At the foot of a sliding antenna mast, one part has to guide it in a square column, stop it from turning, and end its travel.

Datum: the centre of the mast's lower face.

- The column's bore is 38 mm square. Fittings fill its corners at both ends of travel. Between them they leave two crossing ways, 16 mm wide, along the bore's centrelines.
- The mast is 30 mm round, with M4 threads 11 mm either side of centre.
- A damper, 14 mm in diameter, stands loose in a hole in the mast and must be kept in. Its 10 mm button has to pass and be pushed back in. At the end of its stroke the button still stands 9 mm out of the mast, and the part must land before that.
- Going down, the part lands on a 10 mm pin that crosses the column's centre at right angles to the line of the screws. With the pin pulled, it lands on a round buffer in the middle of the column's foot, 20 mm across and 17 mm at its top. Going up, it stops against a flat face round the mast.
- Side force: up to 690 N at full height.
- Runs dry.

Yearly need: 200.

The corner fittings dictate a cross. Its arms are 14 mm wide, with 1 mm free on each side in the 16 mm ways, and measure 37.6 mm across for 0.4 mm of play in the bore. All four arm ends guide, and together they stop the mast from turning.

Acetal slides dry on the column's plastic. At 10 mm thick, with 1 mm chamfers, an arm's end bears on 14 × 8 mm: 690 N gives 6 MPa.

The 11 mm centre hole lets the button through but holds back the 14 mm damper. Being 10 mm thick, the part lands 1 mm before the damper's stroke ends. The M4 heads sink into 8 mm bores, 5.5 mm deep, so that the landing face stays free. The pin meets the other two arms, which are solid. The buffer meets the face round the centre hole.

It is milled from plate. The inside corners have a 3.5 mm radius for the cutter.

The part in CadQuery (millimetres):

```python
"""Guide bush."""

import cadquery as cq

CLEAR = {3: 3.4, 4: 4.5, 5: 5.5, 6: 6.6}
LEAD_IN = 1
TUBE_PLAY = 0.4
TUBE = 50
COLUMN_WALL = 6
SPIGOT = TUBE - 2 * COLUMN_WALL - TUBE_PLAY
BUSH_ARM = 14
BUSH_H, BUSH_R, BUSH_SCREW_Y, BUSH_BORE, BUSH_FLOOR = 10, 3.5, 11, 8, 4.5
BUTTON_HOLE = 11
SIDES = (-1, 1)

BUSH_SCREWS = [(0, side * BUSH_SCREW_Y) for side in SIDES]

inner_corners = cq.selectors.BoxSelector(
    (-BUSH_ARM, -BUSH_ARM, -BUSH_H), (BUSH_ARM, BUSH_ARM, 0)
)

bush = (
    cq.Workplane("XY")
    .rect(SPIGOT, BUSH_ARM)
    .extrude(-BUSH_H)
    .union(cq.Workplane("XY").rect(BUSH_ARM, SPIGOT).extrude(-BUSH_H))
    .edges("|Z")
    .edges(inner_corners)
    .fillet(BUSH_R)
    .faces("|Z")
    .edges()
    .chamfer(LEAD_IN)
)

bush = (
    bush.faces("<Z")
    .workplane(origin=(0, 0, -BUSH_H))
    .pushPoints(BUSH_SCREWS)
    .cboreHole(CLEAR[4], BUSH_BORE, BUSH_H - BUSH_FLOOR)
    .pushPoints([(0, 0)])
    .hole(BUTTON_HOLE)
)

result = bush
```
